- It carries a six-axis robot arm on a flat plate and lets the arm's supply in.
- Datum: plate surface z = 0, arm axis at the centre.
- Plate: four M6 threads on a 54 mm radius at 45°, 135°, 225° and 315°. Two 6 mm pins stand 6 mm high on the same radius at 90° and 270°; their spacing may be off by 1 mm.
- Arm: a 74.96 mm spigot comes down 9 mm below z = 47.5, with 16 radial M3 threads 4.3 mm under that level. The arm's 86 mm body turns above z = 48.
- Supply socket: M16 x 1.5 body, 17 mm hexagon, at -33° and z = 27. Its leads bend inward and up the axis.
- Load: 78 N m of tilt from the arm, 144 N m at most. Splashes.
- Quantity: 50 a year.

Turning from thick 6061-T6 tube gives the flange, the barrel and the top socket on one axis, and leaves a 69 mm bore for the leads to bend in.

The flange is 124 mm across and 10 thick. If it tips on its edge, the two far screws work at about 100 mm: 144 / (2 × 0.1) = 720 N each, which is light for M6.

One pin enters a 6.02 mm hole, which locates the foot. The other enters a slot 8 mm long on the line of both pins, so it only sets the angle and takes up the error in spacing. Both are 7 mm deep with a lead-in.

The barrel is 86 mm across, like the arm above it, and 8.5 mm thick. A milled flat for the socket leaves 7 mm of M16 thread. The top neck is 83 mm across, with countersunk holes for the radial screws.

CAD program (build123d, mm):

```python
"""Foot."""

import math
from dataclasses import dataclass
from build123d import *

CLEAR = {2.5: 2.9, 3: 3.4, 4: 4.5, 5: 5.5, 6: 6.6, 8: 9, 10: 11}
LEAD = 0.5  # lead-in chamfer
SINK_D = 7.2


@dataclass(frozen=True)
class Size:
    """A joint size. z runs from the housing's output face to the cap, x out through the side port."""

    name: str
    r: float  # barrel
    port: float  # height of the port's axis
    reach: float  # from the barrel's axis to the next piece
    top: float  # crown of the cap
    seam: float  # height of the slanted seam on the axis
    slant: float
    spigot: float  # diameter of the output flange and of the port's socket
    dish: float  # hollow of the output flange
    ring_screws: int
    cap_circle: float  # radius
    gear_d: float  # reducer and motor from here on
    gear_end: float
    gear_flange: float  # thickness of the output bearing's flange
    gear_screws: int
    ratio: int
    race_d: float
    race_end: float
    cup_d: float
    output_circle: float
    output_screws: int
    stator_d: float
    rotor_d: float
    stack: float
    nose: float  # how far the wave generator's hub stands out for the tube's seal

    gear_circle = property(lambda j: j.gear_d / 2 - 3.25)  # radius of the reducer's bolt circle
    gear_angles = property(lambda j: evenly(j.gear_screws, 180 / j.gear_screws))
    gear_pilot = property(lambda j: j.cup_d / 2 + 2)  # radius of the pilots on both faces of the circular spline
    carrier_d = property(lambda j: j.stator_d + 7)
    boss = property(lambda j: j.output_circle + 3.5)  # radius of the flexspline's boss
    shaft_start = property(lambda j: j.gear_end - 8 - j.nose + TUBE_SEAL_W)
    pilot_end = property(lambda j: j.race_end + FLEX_BOSS - 0.5)
    band = property(lambda j: j.gear_end + 2 * FLANGE_T)  # the shoulder in the housing that takes the drive
    back = property(lambda j: j.gear_end + j.stack + 22)  # rear face of the motor carrier
    face = property(lambda j: j.reach - GAP)  # end of the port's neck
    neck_d = property(lambda j: j.spigot + 8)


LARGE = Size("Large", r=43, port=77, reach=54, top=129, seam=112, slant=13, spigot=75, dish=61, ring_screws=16, cap_circle=33,
             gear_d=80, gear_end=38, gear_flange=19, gear_screws=16, ratio=120, race_d=60, race_end=19, cup_d=63.5, output_circle=20, output_screws=16,
             stator_d=60, rotor_d=34, stack=20, nose=3)
GAP = 0.5  # between links that turn on each other
NECK, SOCKET, RING_AT = 8.5, 9, 4.3  # the neck with its radial screws
FLEX_BOSS = 5
FLANGE_T = 3
TUBE_SEAL_W = 3
FOOT_D, FOOT_T, FOOT_H, FOOT_CIRCLE, FOOT_PIN = 124, 10, 48, 54, 6
FOOT_PIN_ANGLES, FOOT_PIN_SEAT, FOOT_PIN_DEPTH = (90, 270), FOOT_PIN + 0.02, 7  # the foot slips over two pins that are pressed into the arm plate
FOOT_SLOT_L = 8  # one pin stands in a hole; the other, in a slot along the line of both, only clocks the foot
FOOT_PORT_ANGLE, FOOT_PORT_Z, FOOT_PORT_SEAT, FOOT_PORT_FACE = -33, 27, 41.5, 20  # the arm's socket, M16 x 1.5
ON = (Align.CENTER, Align.CENTER, Align.MIN)
UNDER = (Align.CENTER, Align.CENTER, Align.MAX)


def polar(r, angle):
    return r * math.cos(math.radians(angle)), r * math.sin(math.radians(angle))


def outline(*corners, plane=Plane.XY):
    """A polygon. A third figure at a corner chamfers it, or rounds it if negative."""
    with BuildSketch() as sketch:
        turn = sum(a[0] * b[1] - a[1] * b[0] for a, b in zip(corners, corners[1:] + corners[:1]))
        Polygon(*[c[:2] for c in corners][:: 1 if turn > 0 else -1], align=None)
        for x, y, size in (c for c in corners if len(c) == 3):
            corner = min(sketch.vertices(), key=lambda v: math.hypot(v.X - x, v.Y - y))
            chamfer(corner, size) if size > 0 else fillet(corner, -size)
    return plane * sketch.sketch


def half_section(*corners):
    """Corners (r, z) of a turned piece."""
    return outline(*corners, plane=Plane.XZ)


def bore(d, depth):
    Cylinder(d / 2, depth, align=UNDER, mode=Mode.SUBTRACT)


def sunk_hole(d, depth, head):
    """A hole with a 90 degree countersink that is head wide at the face."""
    cone = (head - d) / 2
    add(Solid.revolve(Face(Wire.make_polygon([(0, 0, 1), (0, 0, -depth), (d / 2, 0, -depth), (d / 2, 0, -cone), (head / 2 + 0.2, 0, 0.2), (head / 2 + 0.2, 0, 1)])), 360, Axis.Z),
        mode=Mode.SUBTRACT)


def flipped(z):
    """A face at z that looks down."""
    return Location((0, 0, z), (180, 0, 0))


def circle_of(r, angles, z=0, down=False):
    return [Pos(*polar(r, a)) * (flipped(z) if down else Pos(0, 0, z)) for a in angles]


def evenly(count, start=0):
    return [start + 360 * k / count for k in range(count)]


def radial(r, angles, z):
    """Places on a round face, looking outward."""
    return [Rot(0, 0, a) * Location((r, 0, z), (0, 90, 0)) for a in angles]


def ring(j, r, z):
    return radial(r, evenly(j.ring_screws, 180 / j.ring_screws), z)


def socket(j, mouth):
    """A neck's socket with its countersunk radial holes; mouth looks out of it."""
    revolve(mouth * half_section((0, 0), (j.spigot / 2 + LEAD, 0), (j.spigot / 2, -LEAD), (j.spigot / 2, -SOCKET), (0, -SOCKET)),
            Axis(mouth), mode=Mode.SUBTRACT)
    with Locations(*[mouth * place for place in ring(j, j.neck_d / 2, -RING_AT)]):
        sunk_hole(CLEAR[3], 5, SINK_D)


FOOT_MOUTH = Pos(0, 0, FOOT_H - GAP)
FOOT_PORT = radial(FOOT_PORT_SEAT, [FOOT_PORT_ANGLE], FOOT_PORT_Z)[0]


def foot_slot():
    with BuildSketch() as sketch:
        with PolarLocations(FOOT_CIRCLE, 1, FOOT_PIN_ANGLES[1]):
            SlotOverall(FOOT_SLOT_L, FOOT_PIN_SEAT)
    return sketch.sketch


j, top = LARGE, FOOT_H - GAP
with BuildPart() as part:
    revolve(half_section((j.spigot / 2 - 3, 0, LEAD), (FOOT_D / 2, 0, LEAD), (FOOT_D / 2, FOOT_T, 1), (j.r + 4, FOOT_T), (j.r, FOOT_T + 12),
                         (j.r, top - NECK, LEAD), (j.neck_d / 2, top - NECK), (j.neck_d / 2, top), (j.spigot / 2 - 3, top)))
    socket(j, FOOT_MOUTH)
    with Locations(*circle_of(FOOT_CIRCLE, evenly(4, 45), FOOT_T)):
        bore(CLEAR[6], FOOT_T)
    with Locations(*circle_of(FOOT_CIRCLE, FOOT_PIN_ANGLES[:1], 0, down=True)):
        bore(FOOT_PIN_SEAT, FOOT_PIN_DEPTH)
    mouths = part.edges(Select.LAST).group_by(Axis.Z)[0]
    extrude(foot_slot(), FOOT_PIN_DEPTH, mode=Mode.SUBTRACT)
    chamfer(mouths + part.edges(Select.LAST).group_by(Axis.Z)[0], LEAD)
    with Locations(FOOT_PORT):
        Cylinder(FOOT_PORT_FACE / 2, 6, align=ON, mode=Mode.SUBTRACT)
        bore(16, 10)

result = part.part
```
